In the slow half of a servo's gear train, one wheel takes the torque from a small pinion and passes it to the larger pinion that it sits on.

Requirements:
- Driven by a hardened pinion of 16 teeth, module 0.3, 20°, profile shift +0.4, at 9.6 mm centres, 2.15 mm wide. Reduction 3:1.
- Sits on a ground steel spigot, 4.52 mm across and 1.8 mm long, with a 0.3 mm chamfer at its end and a 3 mm bore. The spigot's end is a thrust face and must stay proud of the wheel.
- Carries 0.30 N·m at stall, in both directions, without slipping.
- A shaft 6.8 mm across stands 11.0 mm from the wheel's axis.
- Greased; about 390 rpm at most; 50,000 a year.

Three to one from 16 teeth gives 48. The profile is shifted inwards by 0.4 to suit the pinion, which brings the tips to 14.76 mm and clears the neighbouring shaft by 0.2 mm.

The face is 1.6 mm, so the spigot stands 0.2 mm proud. The tooth load is 0.30 N·m / 7.2 mm = 42 N, and the contact pressure comes to about 1,280 MPa. That is slightly more than toughened steel stands, so the wheel is turned and hobbed from 42CrMo4 and then hardened through to 48 HRC.

Hardening moves the bore, so it is ground afterwards to 4.5 mm. The 0.02 mm of interference presses with about 240 MPa on 19 mm². At a friction of 0.12 that holds 1.2 N·m, four times the stall torque. A small chamfer on one side of the bore leads the spigot in.

The part in CadQuery (millimetres):

```python
"""Third wheel."""

import math
import cadquery as cq

SHORT_LEAD_IN = 0.15
STAGE_3 = (0.3, 16, 48, 0.4)  # gear 2 to gear 3
SLOW_BACKLASH = 0.02
FACE_3 = 1.6
SEAT_3 = 4.5


def wheel(stage):
    """Module, teeth, shift and backlash of a stage's wheel."""
    return stage[0], stage[2], -stage[3], SLOW_BACKLASH


def tip_d(gear):
    module, teeth, shift, _ = gear
    return module * (teeth + 2 + 2 * shift)


def polar(radius, angle):
    return radius * math.cos(angle), radius * math.sin(angle)


def gear_outline(gear):
    """Involute teeth of 20 degrees, the first one on +x; radial flanks under the base circle."""
    module, teeth, shift, backlash = gear
    pressure, pitch = math.radians(20), 2 * math.pi / teeth
    base = module * teeth / 2 * math.cos(pressure)
    tip = tip_d(gear) / 2
    root = tip - 2.25 * module
    thickness = module * (math.pi / 2 + 2 * shift * math.tan(pressure)) - backlash

    def half_angle(radius):
        roll = math.acos(min(1, base / radius))
        return thickness / (module * teeth) + math.tan(pressure) - pressure - math.tan(roll) + roll

    middle = 0.55 * base + 0.45 * tip
    gap, middle_a, tip_a = half_angle(base), half_angle(middle), half_angle(tip)

    outline = cq.Workplane("XY").moveTo(*polar(root, -gap))
    for k in range(teeth):
        a = k * pitch
        outline = (
            outline.lineTo(*polar(base, a - gap))
            .threePointArc(polar(middle, a - middle_a), polar(tip, a - tip_a))
            .threePointArc(polar(tip, a), polar(tip, a + tip_a))
            .threePointArc(polar(middle, a + middle_a), polar(base, a + gap))
            .lineTo(*polar(root, a + gap))
            .threePointArc(polar(root, a + pitch / 2), polar(root, a + pitch - gap))
        )
    return outline.close()


gear = wheel(STAGE_3)
width = FACE_3
bore = SEAT_3

result = (
    gear_outline(gear)
    .extrude(width)
    .faces(">Z")
    .workplane(origin=(0, 0, 0))
    .cskHole(bore, bore + 2 * SHORT_LEAD_IN, 90)
)
```
